- Supports one end of a condenser coil and closes the end of the air space before it. A fan blows 730 m³/h up into that space, and the air should leave only through the fins.
- Datum: centre of the coil's foot. The coil is 300 mm tall and upright.
- Rear panel: inner face 25.2 mm outward.
- Inner wall: 74.8 mm inward at foot level, leaning 9° toward the panel as it rises. Two holes for M4, 48 and 245 mm up and 10 mm beyond the last fin, reached by a driver only from the wall's far side.
- Tubes: 24 of 8 mm, widened to 8.3 mm in place. Rows 10.8 mm outward and inward, pitch 25 mm, starting 6.25 and 18.75 mm up.
- Pipe stay: two 3.2 mm rivets, 26.3 mm inward, 11.8 and 36.8 mm up.
- Load: half of a 1.7 kg coil and 0.12 kg of pipework, at 3 g.
- Outdoor air, 4,000 a year.

Because the wall leans and the coil stands upright, the air space between them is a wedge. The plate takes its shape: 98 mm wide at the foot, 50 mm at the top and 301 mm high. It ends 0.5 mm from the rear panel. A plate only as wide as the fins would leave the wedge open at its end, and air would escape round the coil.

The load is small: (0.85 + 0.12) x 29.4 = 29 N on two M4 screws. So 1 mm aluminium is enough, and it also takes pressed-in nuts, which the screws from the far side need. They sit in an 18 mm flange, bent 9° off the upright so that it lies flat on the wall. It turns outward, clear of the fins.

Punching and bending suits 4,000 a year. The 24 holes are 8.2 mm, with collars 1.5 mm high. These give each widened tube 2.5 mm of bearing instead of a sharp sheet edge. Two 3.3 mm holes take the stay.

The part in build123d (millimetres):

```python
"""Condenser right cheek. Its origin is the centre of the coil's foot, at the last fin; x points to the rear panel, y up, and z along the tubes, away from the fins."""

import math
from build123d import *

DEPTH = 200
T = 0.8
T_CLINCH = 1
T_HEAVY = 1.2
TAB = 18
SEAM = 0.5
FRONT = -DEPTH / 2
REAR = DEPTH / 2
RIVET_HOLE = 3.3
CLINCH = {3: (4.2, 6.3, 1.5), 4: (5.4, 7.9, 2), 5: (6.4, 8.7, 2)}
LEAN, KNEE_Y, KNEE_Z = 9, -19, 350
SIN, COS, TAN = (f(math.radians(LEAN)) for f in (math.sin, math.cos, math.tan))
TUBE_PITCH = 25
ROW_PITCH = TUBE_PITCH * math.sin(math.radians(60))
FIN_HOLE = 8.2
CHEEK_COLLAR = 1.5
PACK, PACKS = 50, 7
COIL_X, COIL_LENGTH = -191, PACK * PACKS
EVAPORATOR_Y, EVAPORATOR_Z, EVAPORATOR_TUBES, EVAPORATOR_LEAN = -54, 133, 7, 6
CONDENSER_Y, CONDENSER_Z, CONDENSER_TUBES = 74, 460, 12
BELL_START = 5
CHEEK_SCREW = 10  # from the fins' end to the screws
COMPRESSOR_X = 90
ACCUMULATOR_OUT = 78
SOCKET = 10
SUCTION_R = 20
SUCTION_X = COMPRESSOR_X + ACCUMULATOR_OUT + 2 * SUCTION_R
DRIER_D, DRIER_L = 20, 80
TEE_STOP = 6
LIQUID_L = SUCTION_X - TEE_STOP - (COIL_X + COIL_LENGTH + BELL_START)
BAND_T = 0.8
BAND_REACH = 15.5
CUSHION_T = 1.5
STAY_RIVET_Z = (67, 92)
UP = (Align.CENTER, Align.CENTER, Align.MIN)
BOTH = (-1, 1)


def facing_front(x, z, y=FRONT):
    return Plane((x, y, z), x_dir=(1, 0, 0), z_dir=(0, -1, 0)).location


def facing_side(way, x, y, z):
    return Plane((x, y, z), x_dir=(0, way, 0), z_dir=(way, 0, 0)).location


def on_wall(x, along, warm=False):
    """A place on the partition's cold or warm face."""
    place = facing_front(x, KNEE_Z, KNEE_Y) * Rot(-LEAN if along > 0 else 0, 0, 0) * Pos(0, along)
    return place * Pos(0, 0, -T) * Rot(0, 180, 0) if warm else place


def tubes(count, from_top):
    """A coil's tubes in the order in which the refrigerant passes them, against the air."""
    front = [(-ROW_PITCH / 2, (k + 0.75) * TUBE_PITCH) for k in reversed(range(count))]
    back = [(ROW_PITCH / 2, (k + 0.25) * TUBE_PITCH) for k in range(count)]
    return front + back if from_top else back + front


EVAPORATOR_FOOT, CONDENSER = facing_side(1, COIL_X, EVAPORATOR_Y, EVAPORATOR_Z), facing_side(1, COIL_X, CONDENSER_Y, CONDENSER_Z)
EVAPORATOR = EVAPORATOR_FOOT * Rot(0, 0, EVAPORATOR_LEAN)
CONDENSER_H = CONDENSER_TUBES * TUBE_PITCH
COIL_END = Pos(0, 0, COIL_LENGTH)
COIL_MIDDLE = COIL_X + COIL_LENGTH / 2
EVAPORATOR_RUN, CONDENSER_RUN = tubes(EVAPORATOR_TUBES, True), tubes(CONDENSER_TUBES, False)
EVAPORATOR_IN, EVAPORATOR_OUT, CONDENSER_IN, CONDENSER_OUT = ((coil * COIL_END * Pos(*run[k], BELL_START)).position
                                                              for coil, run in ((EVAPORATOR, EVAPORATOR_RUN), (CONDENSER, CONDENSER_RUN)) for k in (0, -1))
CHEEK_SCREW_X = [COIL_MIDDLE + s * (COIL_LENGTH / 2 + CHEEK_SCREW) for s in BOTH]
CONDENSER_SCREWS = [on_wall(x, along) for x in CHEEK_SCREW_X for along in (160, 360)]
TEE = Pos(SUCTION_X, CONDENSER_OUT.Y, CONDENSER_OUT.Z)
DRIER = TEE * Pos(0, 0, SOCKET - TEE_STOP - LIQUID_L - DRIER_L)
DRIER_STAY = DRIER * facing_side(1, -DRIER_D / 2 - CUSHION_T - BAND_T, -BAND_REACH, DRIER_L / 2)
STAY_RISE = DRIER_STAY.position.X - (COIL_X + COIL_LENGTH + T_CLINCH)
STAY_RIVETS = [DRIER_STAY * Pos(0, z, T_HEAVY - STAY_RISE) for z in STAY_RIVET_Z]


def folded(points, t):
    """The section of folded sheet: points are the corners of one face, and the metal lies to their left."""
    near = [Vector(p) for p in points]
    ways = [(b - a).normalized() for a, b in zip(near, near[1:])]
    lefts = [Vector(-w.Y, w.X) for w in ways]
    far = [p + (a + b) * (t / (1 + a.dot(b))) for p, a, b in zip(near, lefts[:1] + lefts, lefts + lefts[-1:])]
    with BuildSketch() as profile:
        Polygon(*near, *reversed(far), align=None)
        for k in range(1, len(near) - 1):
            inner, outer = (far[k], near[k]) if ways[k - 1].cross(ways[k]).Z > 0 else (near[k], far[k])
            fillet(profile.vertices().sort_by_distance(inner)[0], t)
            fillet(profile.vertices().sort_by_distance(outer)[0], 2 * t)
    return profile.sketch


def pierce(origin, places, d, reach=4):
    """Holes at places of the product, in the piece whose origin is given."""
    with Locations(*[origin.inverse() * place for place in places]):
        Cylinder(d / 2, 2 * reach, mode=Mode.SUBTRACT)


def cheek(coil, outline, run, flange, length, screws, rivets=()):
    """A coil's right end plate, with a collar for each tube. Its flange runs up the partition from the plane given."""
    with BuildPart() as plate:
        with BuildSketch():
            Polygon(*outline, align=None)
        extrude(amount=T_CLINCH)
        with Locations(*run):
            Cylinder((FIN_HOLE + T_CLINCH) / 2, T_CLINCH + CHEEK_COLLAR, align=UP)
            Hole(FIN_HOLE / 2)
        extrude(flange * folded([(0, TAB), (0, 0), (4 * T_CLINCH, 0)], T_CLINCH), amount=length, dir=flange.z_dir)
        pierce(coil * COIL_END, screws, CLINCH[4][0])
        if rivets:
            pierce(coil * COIL_END, rivets, RIVET_HOLE)
    return plate.part


rivets = STAY_RIVETS

wall, edge = KNEE_Y + (CONDENSER_Z - KNEE_Z) * TAN + T / COS - CONDENSER_Y, REAR - T - SEAM - CONDENSER_Y
root, slope, low, high = wall + 2 * T_CLINCH / COS, Vector(SIN, COS), -SEAM, CONDENSER_H + SEAM

result = cheek(CONDENSER, [(root + low * TAN, low), (edge, low), (edge, high), (root + high * TAN, high)], CONDENSER_RUN,
             Plane(Vector(wall, 0) + slope * 4, x_dir=(COS, -SIN, 0), z_dir=-slope), 8 - CONDENSER_H, CONDENSER_SCREWS, rivets)
```
